Each cabinet of a film coating machine stands on a rectangular steel base with a deck plate on top. A heavy upright plate stands on the deck near the middle of its depth. The part wanted here spans the base from front to rear under that deck.

- Number: 24 a year.
- Neighbours: the base's two long beams, 50 mm high, with their inner faces 800 mm apart. Their tops lie 160 mm above the floor.
- The deck, 8 mm thick, must rest on the beams and on this part in one plane.
- Load: the machine may weigh 4.5 t. The longest cabinet's share is 12 kN, and half of that is taken to bear on the middle of this part.
- The base is painted and stands indoors.

With 6 kN at the middle of an 800 mm span, the bending moment is 6000 x 800 / 4 = 1200 N m.

A piece of S235 box tube, 50 x 50 x 4, carries it. Its height matches the long beams, so the deck lies flat on all of them. The ends are sawn square and butt against the beams' inner faces, where they are welded. The deck covers these joints, so the welds on top are ground flush before it is laid.

Those welds seal the tube. A 6 mm hole in the underside lets the heated air out, which would otherwise blow through the last of the weld. The hole sits at mid-length, where bending is greatest, so I checked the section there: about 9200 mm³ remains, and 1,200,000 / 9200 = 130 N/mm². Yield is 235.

The part needs only a saw cut at each end and one drilled hole.

The part in build123d (millimetres):

```python
"""Base cross beam, lying along y with z up. The origin is the middle of the tube, 135 mm above the floor."""

from build123d import *

DEPTH = 900
TUBE = 50
TUBE_WALL = 4
X, Y, Z = Vector(1, 0, 0), Vector(0, 1, 0), Vector(0, 0, 1)
CUT, CENTRE = Mode.SUBTRACT, [(0, 0)]


def rect(u0, u1, v0, v1, radius=0):
    with BuildSketch(mode=Mode.PRIVATE) as sketch:
        with Locations(((u0 + u1) / 2, (v0 + v1) / 2)):
            if radius:
                RectangleRounded(abs(u1 - u0), abs(v1 - v0), radius)
            else:
                Rectangle(abs(u1 - u0), abs(v1 - v0))
    return sketch.sketch


def oblong(width, height, radius=0):
    return rect(-width / 2, width / 2, -height / 2, height / 2, radius)


def discs(spots, d):
    with BuildSketch(mode=Mode.PRIVATE) as sketch:
        with Locations(*spots):
            Circle(d / 2)
    return sketch.sketch


def across(axis):
    return Plane.YZ if axis == X else Plane.XZ if axis == Y else Plane.XY


def prism(axis, sketch, start, end, mode=Mode.ADD):
    """Extrudes a sketch along an axis."""
    extrude(sketch.moved(Pos(axis * min(start, end)) * across(axis).location), abs(end - start), dir=axis, mode=mode)


def holes(axis, spots, d, start, end):
    prism(axis, discs(spots, d), start, end, CUT)


def box_section():
    return oblong(TUBE, TUBE, TUBE_WALL + 1) - oblong(TUBE - 2 * TUBE_WALL, TUBE - 2 * TUBE_WALL, 1)


with BuildPart() as beam:
    prism(Y, box_section(), TUBE - DEPTH / 2, DEPTH / 2 - TUBE)
    holes(Z, CENTRE, 6, -TUBE, 0)  # vent for welding

result = beam.part
```
